Heights are in mm above the tip.

- Job: hold, show and spin 15 mL of sample, with 1 mL of air when capped; collect a pellet.
- Holes: 17.2 to 17.5 across. Rotor seats suit cones 21 to 24 long, 23 to 28° included.
- Cap thread: 19 × 2.5 right-hand, round, 0.85 deep, available from 112.2 to 118.1.
- Cap lip: 15.18 across (-0.05/+0.06), full size from 116.2 down to 115.5, tapering 0.5° a side; nose ends at 115.0. It needs 0.07 to 0.29 squeeze.
- Cap seat: 17.0 across at 118.3, narrowing upward at 30° from the axis. Its groove ends at 119.0 and must not touch the rim.
- Scale: 0.5 mL steps to at least 12 mL, visible below the skirt at 110.2.
- Loads: 4,000 x g in plain holes above such seats; 19,500 x g in fitted bores; 1.5 bar at 100 °C.
- Also -86 °C, irradiation, ethanol wipes.
- 50 million a year, single use.

The sample must be seen and briefly boiled, so I choose clear medical PP, injection moulded through a gate at the tip.

The barrel tapers from 17 mm at the neck to 15.6 mm at the cone. This clears the smallest hole and releases from a one-piece cavity. Walls of 1.0 to 1.2 mm leave room for 15 mL and its air. They carry 4,000 x g at about 19 MPa; faster runs rely on the fitted bore.

The cone is 22.5 mm long and 26.5° included, over a 1.3 mm floor.

The bore is 15 mm where the lip bears, which gives 0.18 mm of squeeze. Above that it flares to 15.5 mm to guide the lip in. The rim stands at 118.7 mm, 0.3 mm short of the groove's end, so its 30° bevel seats first.

Ticks stand 0.06 mm proud. The barrel shrinks about 0.125 mm a side, which frees them from the cavity. Two shallow steps mark 0.5 and 1 mL on the cone.

The part in CadQuery (millimetres):

```python
"""Tube."""

from math import pi, radians, tan
import cadquery as cq

LENGTH = 120.2  # with the cap on; rotor buckets take 119.5 to 121
BARREL_D = 17
KNEE_D = 15.6  # where the barrel meets the cone
KNEE_R = 8
CONE_H = 22.5
TIP_D = 5
TIP_R = 2
FLOOR = 1.3
FLOOR_D = 3.4
FLOOR_R = 0.8
KNEE_BORE = 13.2
MOUTH_D = 15
MOUTH_LEAD = 2.5  # lead-in, so deep that the lip bears near its free end
MOUTH_FLARE = 0.25
STEP_ML = 0.5
CONE_MARKS = [0.5, 1]
BARREL_MARKS = [1.5 + STEP_ML * k for k in range(26)]
TICK_W = 0.3
TICK_RELIEF = 0.06  # half of what the barrel shrinks off its cavity
RING_STEP = 0.1
RING_H = 0.8
RING_RAMP = 25  # from the axis: it slides over the edge of a rack hole
TICK_START = -88
LONG_ARC = 90
SHORT_ARC = 25
THREAD_D = 19
PITCH = 2.5
TURNS = 2
COLLAR_H = 1  # plain between rim and thread
RUN_OUT = 0.5
NECK_R = 0.4
ROOF = 1.5
LIP_H = 3.7
SEAL_DRAFT = 0.5  # on lip and mouth
SEAT_ANGLE = 30  # from the axis
BEVEL_H = 0.4
RIM_Z = LENGTH - ROOF
BEVEL_Z = RIM_Z - BEVEL_H
THREAD_TOP = RIM_Z - COLLAR_H - RUN_OUT
THREAD_END = THREAD_TOP - TURNS * PITCH
NECK_Z = THREAD_END - RUN_OUT
OUTSIDE = [(TIP_D / 2, 0), (KNEE_D / 2, CONE_H), (BARREL_D / 2, NECK_Z)]
MOUTH_END = (MOUTH_D / 2 - (LIP_H - MOUTH_LEAD) * tan(radians(SEAL_DRAFT)), RIM_Z - LIP_H)
INSIDE = [(FLOOR_D / 2, FLOOR), (KNEE_BORE / 2, CONE_H), MOUTH_END]


def radius_at(wall, z):
    """Radius of the OUTSIDE or INSIDE wall at a height."""
    (r0, z0), (r1, z1) = wall[:2] if z < CONE_H else wall[1:]
    return r0 + (r1 - r0) * (z - z0) / (z1 - z0)


def seat_radius(depth):
    """Radius of the rim's bevel and the cap's seat, so far below the rim."""
    return BARREL_D / 2 + (depth - BEVEL_H) * tan(radians(SEAT_ANGLE))


def level(ml):
    """Height to which so many millilitres fill the cone, then the barrel."""
    left = ml * 1000
    for (r0, z0), (r1, z1) in zip(INSIDE, INSIDE[1:]):
        slope = (r1 - r0) / (z1 - z0)
        r = (r0**3 + 3 * slope * left / pi) ** (1 / 3)
        if r <= r1:
            return z0 + (r - r0) / slope
        left -= pi * (r1**3 - r0**3) / (3 * slope)


neck = [(THREAD_D / 2, THREAD_END), (THREAD_D / 2, THREAD_TOP), (BARREL_D / 2, RIM_Z - COLLAR_H)]
rim = [(BARREL_D / 2, BEVEL_Z), (seat_radius(0), RIM_Z)]
lead_in = [(MOUTH_D / 2 + MOUTH_FLARE, RIM_Z), (MOUTH_D / 2, RIM_Z - MOUTH_LEAD)]
outline = [(0, 0), *OUTSIDE, *neck, *rim, *lead_in, *INSIDE[::-1], (0, FLOOR)]
wall = cq.Sketch().face(cq.Wire.makePolygon(outline, close=True))
blends = {OUTSIDE[0]: TIP_R, OUTSIDE[1]: KNEE_R, OUTSIDE[2]: NECK_R, neck[-1]: NECK_R,
          INSIDE[0]: FLOOR_R, INSIDE[1]: KNEE_R}
for (x, z), radius in blends.items():
    wall = wall.vertices(cq.selectors.NearestToPointSelector((x, z, 0))).fillet(radius).reset()
tube = cq.Workplane("XZ").placeSketch(wall).revolve(360, (0, 0, 0), (0, 1, 0))

# Ticks, long at whole millilitres: engraved in the cavity, they take nothing from the wall
tick = cq.Wire.makePolygon(
    [(TICK_RELIEF, 0), (-TICK_RELIEF, TICK_W), (-TICK_RELIEF, -TICK_W)], close=True
)
for marks, arc in (BARREL_MARKS[::2], SHORT_ARC), (BARREL_MARKS[1::2], LONG_ARC):
    places = [(radius_at(OUTSIDE, z), z) for z in map(level, marks)]
    ticks = (
        cq.Workplane("XZ")
        .placeSketch(cq.Sketch().push(places).face(tick))
        .revolve(arc, (0, 0, 0), (0, 1, 0))
        .rotate((0, 0, 0), (0, 0, 1), TICK_START)
    )
    tube = tube.union(ticks)

# Rings on the cone: a floor along the axis, then a ramp back to the wall
rise = RING_H * tan(radians(RING_RAMP))
ring = cq.Wire.makePolygon([(0, 0), (0, -RING_H), (rise, -RING_H), (rise, RING_H)], close=True)
places = [(radius_at(OUTSIDE, z) - RING_STEP, z) for z in map(level, CONE_MARKS)]
rings = (
    cq.Workplane("XZ")
    .placeSketch(cq.Sketch().push(places).face(ring))
    .revolve(360, (0, 0, 0), (0, 1, 0))
)

result = tube.cut(rings)
```
